Tightened by hand, this part holds a dosage chamber down on the membrane of a diffusion cell. All heights are from the cell's mouth, which is level with the heated block round it. The cell's top has an outside thread M30 x 1 from 2.5 to 8 mm and ends at 8.6 mm. The chamber inside it has a shoulder at 11.9 mm, 25 mm across, from which a neck of 16 mm rises to 14.7 mm; the chamber is keyed and can't turn. Posts beside some cells leave 21 mm from the axis, and a sensor bar above leaves 24 mm of height. The part is wetted by creams and solvents and washed hot. With twelve cells an instrument, the need is 1,200 a year.

The ring is turned from PTFE bar, which stands the solvents and runs on a plastic thread without grease that could reach the sample. At 1,200 a year a lathe makes it in two chuckings: bore, relief and thread first, then the top.

The outside is 34 mm, so 4 mm remains for fingers beside a post. That leaves 2 mm of wall outside the thread. The skirt starts at 3.5 mm, clear of the hot block. Smooth PTFE wet with cream slips in the fingers, so twelve grooves run along the outside, 2 mm wide and 0.7 mm deep, milled by a driven tool in the first chucking; they leave 1.3 mm of wall outside the thread, and run out in the upper edge's chamfer, so the top face stays whole.

The web is 2 mm thick and bears on the chamber's shoulder at 11.9 mm. The cell top ends at 8.6 mm, 3.3 mm lower, so the ring never bottoms on the rim. A ring whose thread starts at 2.5 mm would reach the end of the cell top's thread just as the web touches the chamber, and no travel would be left to press the membrane or to follow the PTFE as it settles. So skirt and thread start at 3.5 mm, which gives 1 mm of travel and keeps 4.5 mm of thread engaged. The thread ends below the web in a relief.

A 16.4 mm opening passes the neck with 0.2 mm of play all round and leaves the dose open to the sensor. The upper edge is chamfered by 0.8 mm.

The part in CadQuery (millimetres):

```python
"""Clamp ring."""

import cadquery as cq

MEMBRANE_T = 0.2
CHAMBER_H = 13
TOP_THREAD = 30
RING_D = 34
MEMBRANE_Z = 1.5
RING_HOLE = 16.4
SKIRT_Z = 3.5  # the cell top's thread ends at 2.5, which leaves 1 mm of travel to clamp
GROOVES, GROOVE_W, GROOVE_DEPTH = 12, 2, 0.7  # for the fingers; they run out in the upper chamfer


def turned(profile):
    """A body of revolution about z from (radius, z) corners."""
    return cq.Workplane("XZ").polyline(profile).close().revolve(360, (0, 0, 0), (0, 1, 0))


def make_clamp_ring():
    r, bore, seat = RING_D / 2, TOP_THREAD / 2, MEMBRANE_Z + MEMBRANE_T + CHAMBER_H - 2.8
    ring = turned([(bore, SKIRT_Z), (r, SKIRT_Z), (r, seat + 1.2), (r - 0.8, seat + 2), (RING_HOLE / 2, seat + 2), (RING_HOLE / 2, seat), (bore, seat)])
    grooves = (
        cq.Workplane("XY")
        .polarArray(r, 0, 360, GROOVES)
        .rect(2 * GROOVE_DEPTH, GROOVE_W)
        .extrude(2 * seat)
    )
    return ring.cut(grooves)


result = make_clamp_ring()
```
